This cover closes the encoder at the back of a servo motor and carries the encoder's socket. z runs rearward from the housing's end face, y up from the shaft axis.
- Housing: round spigot, 70.7 mm, tip at z=4.5, with an O-ring of 1.5 mm cord around it. Its tip has four M3 threads on a 62.6 mm circle at 45°, each inside a small O-ring.
- Encoder: 52 mm across, reaching z=14.6, at 87 °C. Only its leads bend out further, to 30 mm from the axis, on the socket's side.
- Socket: 26.4x18.4 mm, seat at y=40. Its rim, 22.4x11.65 mm, enters 1.6 mm, centred at x=11.2, z=8. Six 0.6 mm leads run from it to the encoder.
- Tool paths 10 mm wide, on a 90 mm circle at 45°, stay free.
- IP65; service staff must be able to lift it off a sticking seal.
- 20,000 a year.

A round cap with a socket platform on one side, needed 20,000 times a year, is a moulding. PBT-GF30 keeps its shape at 87 °C, and most walls are 1.5 to 2 mm.

The cap stands on its four screw bosses, and its rim stays 0.15 mm clear of the housing. The screws therefore clamp the small O-rings fully, and the rim can't hold the bosses off. The main O-ring seals on the 71 mm bore, which has a lead-in so that it slides over the cord.

The tower rises to 40 mm as a hollow box. A slide forms the hollow and a 12 x 5 mm window for the leads. The top leaves a land of 1.8 mm or more round the mouth, where the socket is welded on. The tower's rear wall is 3.7 mm thick, about twice the rest, so it cools last and may sink. Before the mould is cut, the tower should be shortened to end at z=15.8, flush with the socket's base, which leaves 2 mm there.

The screw heads sink into 6.2 mm wells. Two notches in the rim, 6 mm wide and outside the seal, take a blade for lifting.

The model, in CadQuery:

```python
"""Encoder cover.

z = 0 is its rim, 0.15 mm behind the housing's end face. The names in _Z, TOWER_MOUTH_AT and the second value of SIGNAL_AT
count from the motor's flange face, which lies 139.5 mm ahead of the housing's end face.
"""

from math import hypot, radians, tan
import cadquery as cq

COVER_Z = 139.5
END_Z = 157
LEAD_IN = 0.5
SMALL_LEAD_IN = 0.3
CLEARANCE = {2: 2.4, 3: 3.4, 4: 4.5}
MOULD_DRAFT = 1
SPIGOT_H = 4.5
COVER_BORE = 71
COVER_D, COVER_WALL, COVER_EDGE_R = 74.8, 2, 1.5
TOWER_X, TOWER_W, TOWER_TOP = 11.2, 26.4, 40
COVER_PCD, COVER_ANGLE, WELL_D, WINDOW, PRY_NOTCH = 62.6, 45, 6.2, (12, 5), (6, 0.9, 1.2)
RIM_GAP = 0.15
RIM_Z, COVER_SEAT = COVER_Z + RIM_GAP, SPIGOT_H - RIM_GAP
COVER_L = END_Z - RIM_Z
SIGNAL_AT = (TOWER_X, 146.1)
SIGNAL_BASE = (TOWER_W, 18.4, 2.4)
TOWER_MOUTH_Z = (RIM_Z + COVER_WALL, SIGNAL_AT[1] + SIGNAL_BASE[1] / 2 - COVER_WALL)
TOWER_MOUTH, TOWER_MOUTH_AT = (TOWER_W - 2 * COVER_WALL, TOWER_MOUTH_Z[1] - TOWER_MOUTH_Z[0]), sum(TOWER_MOUTH_Z) / 2


def level(z):
    return cq.Workplane("XY", origin=(0, 0, z))


def tower_plane(z=0):
    """A plane at the tower's top that faces down, into the tower; its y points along z."""
    return cq.Workplane("XZ", origin=(TOWER_X, TOWER_TOP, z))


def pad(size, radius):
    return cq.Sketch().rect(size[0], size[1]).vertices().fillet(radius)


def tower_pocket():
    """What the mould's slide forms: the tower's hollow and the window for the leads."""
    hollow = (
        tower_plane(TOWER_MOUTH_AT - RIM_Z)
        .placeSketch(pad(TOWER_MOUTH, 1))
        .extrude(TOWER_TOP / 3, taper=MOULD_DRAFT)
    )
    drum = level(0).circle(COVER_D / 2).extrude(COVER_L, taper=MOULD_DRAFT)
    window = (
        tower_plane(COVER_SEAT + SMALL_LEAD_IN + WINDOW[1] / 2)
        .placeSketch(pad(WINDOW, 1))
        .extrude(TOWER_TOP / 4, taper=MOULD_DRAFT)
    )
    return hollow.cut(drum).union(window)


def cover_room():
    roof = COVER_L - COVER_WALL

    # Four wells for the screws, blended into wall and roof
    wells = (
        level(COVER_SEAT)
        .polarArray((COVER_PCD + WELL_D) / 2, COVER_ANGLE, 360, 4)
        .slot2D(2 * WELL_D + 1.5 * COVER_WALL, WELL_D + 1.5 * COVER_WALL)
        .extrude(COVER_L, taper=-MOULD_DRAFT)
    )

    def is_blended(edge):
        c = edge.Center()
        on_roof = c.z > roof - 0.01
        # Where a well meets the round wall
        flank = COVER_SEAT + 1 < c.z < roof - 1 and hypot(c.x, c.y) > COVER_BORE / 2 - COVER_WALL and abs(c.y) > WELL_D
        return on_roof or flank

    lead_in = (
        cq.Workplane("XZ")
        .polyline([(0, 0), (COVER_BORE / 2 + LEAD_IN, 0), (COVER_BORE / 2 - LEAD_IN, 2 * LEAD_IN), (0, 2 * LEAD_IN)])
        .close()
        .revolve(360, (0, 0, 0), (0, 1, 0))
    )
    return (
        level(0)
        .circle(COVER_BORE / 2)
        .extrude(roof, taper=MOULD_DRAFT)
        .cut(wells)
        .edges()
        .filter(is_blended)
        .fillet(COVER_WALL / 2)
        .union(lead_in)
    )


def pry_notches():
    """Two notches in the rim, outside the seal, take a blade to lift the cover."""
    notch = (
        cq.Workplane("XY", origin=(COVER_D / 2, 0, 0))
        .placeSketch(pad((2 * PRY_NOTCH[1], PRY_NOTCH[0]), LEAD_IN))
        .extrude(PRY_NOTCH[2], taper=MOULD_DRAFT)
    )
    return notch.union(notch.mirror("YZ"))


tower_lean = COVER_L * tan(radians(MOULD_DRAFT))
tower = (
    tower_plane()
    .polyline([
        (-TOWER_W / 2, 0),
        (TOWER_W / 2, 0),
        (TOWER_W / 2 - tower_lean, COVER_L),
        (-TOWER_W / 2 + tower_lean, COVER_L),
    ])
    .close()
    .extrude(TOWER_TOP / 2)
)

floor = COVER_SEAT + COVER_WALL
screw_wells = (
    level(floor)
    .polarArray(COVER_PCD / 2, COVER_ANGLE, 360, 4)
    .circle(WELL_D / 2)
    .extrude(COVER_L, taper=-MOULD_DRAFT)
)
screw_holes = (
    level(COVER_SEAT)
    .polarArray(COVER_PCD / 2, COVER_ANGLE, 360, 4)
    .circle(CLEARANCE[3] / 2)
    .extrude(COVER_WALL)
)

cover = (
    level(0)
    .circle(COVER_D / 2)
    .extrude(COVER_L, taper=MOULD_DRAFT)
    .faces(">Z")
    .edges()
    .fillet(COVER_EDGE_R)
    .union(tower)
    .cut(cover_room())
    .cut(tower_pocket())
    .cut(screw_wells)
    .cut(screw_holes)
    .cut(pry_notches())
)

result = cover
```
